In a robot vacuum's dock, a sliding tube with a funnel gives way as the robot backs in; this bracket guides it and stops it. From the dock's centre on the floor (y rearward, mm), the tube is about 33.7 wide, its top is 42.9 high, and it slides along y on rails below. It is already in place when the bracket goes on. Pegs 3.7 thick at x = ±26, 28.1 high, carry springs of 6 mm diameter that bear on the bracket at y = −64. Two ribs on the tube, at x = ±16 to ±22.4, must stop there after 6 mm of travel. A lug on the tube's top, its front at y = −61.1, must catch behind the bracket when the robot leaves. The floor plate is at 3.5, with screw bosses 11 high at (±39, −57) for 2.9 mm screws. The push reaches 20 N. Yearly need: 100,000.

The tube already lies on its rails, so the bracket has to come down over it. That makes it an arch, open below, with a slot for each peg. All three openings follow the mould's pull, so an ABS moulding needs no slides.

The arch is 34.2 mm wide inside and its top lies 43.2 mm above the floor, about 0.3 mm clear of the tube. Beside the tube its legs are 11 mm deep along the travel. They keep the tube straight, and they stand on the floor plate so that a push does not tip the bracket back.

The front plate is about 3 mm thick where the springs bear. Its face takes both springs and both ribs. The peg slots are 4.2 mm wide, which leaves the 6 mm springs a seat on each side. Behind the top of the plate the arch is cut away, so the lug can catch there. Two ears 2 mm thick reach the screws.

The model, in build123d:

```python
"""Funnel bracket."""

from math import acos, atan2, cos, degrees, dist, radians, sin
from build123d import *

DRAFT = 0.6
WALL = 2.0
SIDES = (1, -1)
BIG = dict(d=2.9, head=5.5, high=2.4, pilot=2.3, clear=3.3, boss=5.8)  # ISO 7049 ST2.9
PORT_Z = 28.1
THROAT = (30.0, 26.0)
SOLE_Z = 3.5
BRACKET_Y = -64.0
PEG_X = 26.0
BRACKET_SCREWS, BRACKET_Z = [(s * 39, -57) for s in SIDES], 11.0


def polar(r, angle, about=(0, 0)):
    return (about[0] + r * cos(radians(angle)), about[1] + r * sin(radians(angle)))


def oblong(w, h, r=0, at=(0, 0)):
    with BuildSketch(mode=Mode.PRIVATE) as s:
        with Locations(at):
            RectangleRounded(w, h, r) if r else Rectangle(w, h)
    return s.face()


def rect(x0, x1, y0, y1, r=0):
    return oblong(abs(x1 - x0), abs(y1 - y0), r, ((x0 + x1) / 2, (y0 + y1) / 2))


def disc(d, at=(0, 0), bore=0):
    with BuildSketch(mode=Mode.PRIVATE) as s:
        with Locations(at):
            Circle(d / 2)
            if bore:
                Circle(bore / 2, mode=Mode.SUBTRACT)
    return s.face()


def discs(d, points, bore=0):
    return [disc(d, at, bore) for at in points]


def link(a, ra, b, rb=None):
    """Two circles and their tangents: a slot, if they are alike."""
    rb = rb or ra
    way, spread = degrees(atan2(b[1] - a[1], b[0] - a[0])), degrees(acos((ra - rb) / dist(a, b)))
    with BuildSketch(mode=Mode.PRIVATE) as s:
        with BuildLine():
            ThreePointArc(polar(ra, way + spread, a), polar(ra, way + 180, a), polar(ra, way - spread, a))
            Line(polar(ra, way - spread, a), polar(rb, way - spread, b))
            ThreePointArc(polar(rb, way - spread, b), polar(rb, way, b), polar(rb, way + spread, b))
            Line(polar(rb, way + spread, b), polar(ra, way + spread, a))
        make_face()
    return s.face()


def pad(sketches, start, end, along="z", draft=DRAFT, mode=Mode.ADD):
    """Extrudes from start to end, narrowing by the draft. The sketch lies in x, y (along z), y, z (along x) or x, z (along y)."""
    plane, sign = {"z": (Plane.XY, 1), "x": (Plane.YZ, 1), "y": (Plane.XZ, -1)}[along]
    base, solids = plane.offset(sign * start), []
    way = base.z_dir * sign * (end - start)
    for face in [f for s in (sketches if isinstance(sketches, list) else [sketches]) for f in s.faces()]:
        solid = Solid.extrude(base * face, way)
        if draft:
            walls = [f for f in solid.faces() if abs(f.normal_at().dot(base.z_dir)) < 0.5]
            solid = solid.draft(walls, Plane(base.origin, z_dir=way), draft)
        solids.append(solid)
    add(solids, mode=mode)


def pocket(sketches, mouth, floor, along="z", draft=DRAFT):
    pad(sketches, mouth, floor, along, draft, Mode.SUBTRACT)


def hole(sketches, start, end, along="z"):
    pad(sketches, start, end, along, 0, Mode.SUBTRACT)


def flat(sketches, start, end, along="z"):
    pad(sketches, start, end, along, 0)


GUIDE_HALF, GUIDE_TOP = THROAT[0] / 2 + WALL + 0.1, PORT_Z + THROAT[1] / 2 + WALL + 0.1


def bracket_notches(mode):
    pad(rect(-GUIDE_HALF, GUIDE_HALF, BRACKET_Y - 3, BRACKET_Y + 14), GUIDE_TOP, SOLE_Z, draft=-DRAFT, mode=mode)
    pad([oblong(4.2, 8, 0, (s * PEG_X, BRACKET_Y + 1)) for s in SIDES], PORT_Z + 2.1, SOLE_Z, draft=-DRAFT, mode=mode)


half, top = GUIDE_HALF, GUIDE_TOP
plan = rect(-35, 35, BRACKET_Y - 0.18, BRACKET_Y + 3.2) + rect(-half - 2.6, half + 2.6, BRACKET_Y, BRACKET_Y + 11)
with BuildPart() as p:
    pad(plan, BRACKET_Z, top + 4)
    pad(plan, BRACKET_Z, SOLE_Z)
    bracket_notches(Mode.SUBTRACT)
    pocket(rect(-half - 4, half + 4, BRACKET_Y + 2.8, BRACKET_Y + 14), top + 4, top - 0.5)
    flat([link((x, y), 4, (x * 0.86, BRACKET_Y + 3), 2.5) for x, y in BRACKET_SCREWS], BRACKET_Z, BRACKET_Z + WALL)
    hole(discs(BIG["clear"], BRACKET_SCREWS), BRACKET_Z, BRACKET_Z + WALL)

result = p.part
```
